- The piece a clutch magnet pulls, with up to 2.6 kN; it moves 1.3 mm and must keep little magnetism.
- Datum: its face toward the magnet, z = 0.
- Magnet poles: 39 to 56 mm and 74 to 84 mm diameter.
- Tooth ring: 84 mm bore from z = 1.4 to 9.7, pressed on from the back; in front of that its bore is 89 mm. Three 4 mm pins at 0°, 120° and 240°, z = 5, reach in to radius 35.5.
- Back stop when released: a flat plate at z = 10, wetted with oil.
- Three shoulder screws at radius 30.5, at 30°, 150° and 270°: shank 5.5 mm, head 8.5 mm. Springs 8 mm across, 7.5 mm long when released, stand on the heads at z = 1.
- A 35 mm spacer passes through.
- 1,500 a year.

Flux and easy release ask for soft steel: S235, turned from annealed hollow bar. At 10 mm thick it keeps about 1,500 mm² for the flux where the spring cups cut into it, more than the inner pole's 1,270 mm².

The ring seat is ground to 84.06 mm, for 0.06 mm of interference, and ends at a flange 87 mm across and 1.4 mm thick. The pin holes are reamed through the fitted ring, so that they line up.

Three cups, 9 mm wide and 8.5 mm deep, put the springs' floor at z = 8.5 and clear the screw heads by 0.25 mm a side. Their 6 mm holes clear the shanks by as much.

The back is recessed by 0.3 mm inside 78 mm. Only a land about 2.5 mm wide meets the plate, so an oil film cannot hold it. The 42 mm bore clears the spacer by 3.5 mm a side.

The part in CadQuery (millimetres):

```python
"""Armature."""

import cadquery as cq

OUTSIDE_D = 95
EDGE = 0.3  # broken edges
LEAD_IN = 0.5
RING_BORE = 84  # of both tooth rings
RING_SEAT = RING_BORE + 0.06  # press fit; bores and seats are ground within 0.01 each
RIM_H = 2
TIP_GAP = 0.4  # released, as set by the machine's spacer and shims
SCREWS, SCREW_CIRCLE, SCREW_ANGLE = 3, 61, 30
ARMATURE_T, ARMATURE_BORE = 10, 42
FLANGE_D = 87  # the tooth ring is pressed home against it
STOP_BORE, STOP_H = 78, 0.3  # only a narrow land meets the plate, so that oil can't hold it there
CUP_D, CUP_DEPTH, CUP_HOLE = 9, 8.5, 6  # counterbores for the springs
FIXED_TIPS_Z = 26
PLATE_Z = 37
MOVING_TIPS_Z = FIXED_TIPS_Z + TIP_GAP
ARMATURE_Z = PLATE_Z - ARMATURE_T
FLANGE_T = MOVING_TIPS_Z + RIM_H - ARMATURE_Z
RING_PINS = 3
RING_PIN_D = 4
RING_PIN_DEPTH = 13  # from the ring's outside: the armature is drilled through the fitted ring
RING_PIN_Z = ARMATURE_Z + ARMATURE_T / 2


def ring(bore, outside, height):
    return cq.Workplane("XY").circle(outside / 2).circle(bore / 2).extrude(height)


def cups(diameter, depth):
    return (
        cq.Workplane("XY")
        .polarArray(SCREW_CIRCLE / 2, SCREW_ANGLE, 360, SCREWS)
        .circle(diameter / 2)
        .extrude(depth)
    )


armature = ring(ARMATURE_BORE, RING_SEAT, ARMATURE_T).union(ring(ARMATURE_BORE, FLANGE_D, FLANGE_T))
armature = armature.cut(
    cq.Workplane("XY", origin=(0, 0, ARMATURE_T)).circle(STOP_BORE / 2).extrude(-STOP_H)
)
armature = armature.edges(cq.selectors.RadiusNthSelector(0)).chamfer(LEAD_IN)
armature = armature.faces(">Z").edges(cq.selectors.RadiusNthSelector(-1)).chamfer(LEAD_IN)
armature = armature.faces("<Z").edges(cq.selectors.RadiusNthSelector(-1)).chamfer(EDGE)
armature = armature.cut(cups(CUP_D, CUP_DEPTH)).cut(cups(CUP_HOLE, ARMATURE_T))

pin_hole = (
    cq.Workplane("YZ", origin=(OUTSIDE_D / 2, 0, RING_PIN_Z - ARMATURE_Z))
    .circle(RING_PIN_D / 2)
    .extrude(-RING_PIN_DEPTH)
)
for k in range(RING_PINS):
    armature = armature.cut(pin_hole.rotate((0, 0, 0), (0, 0, 1), 360 * k / RING_PINS))

result = armature
```
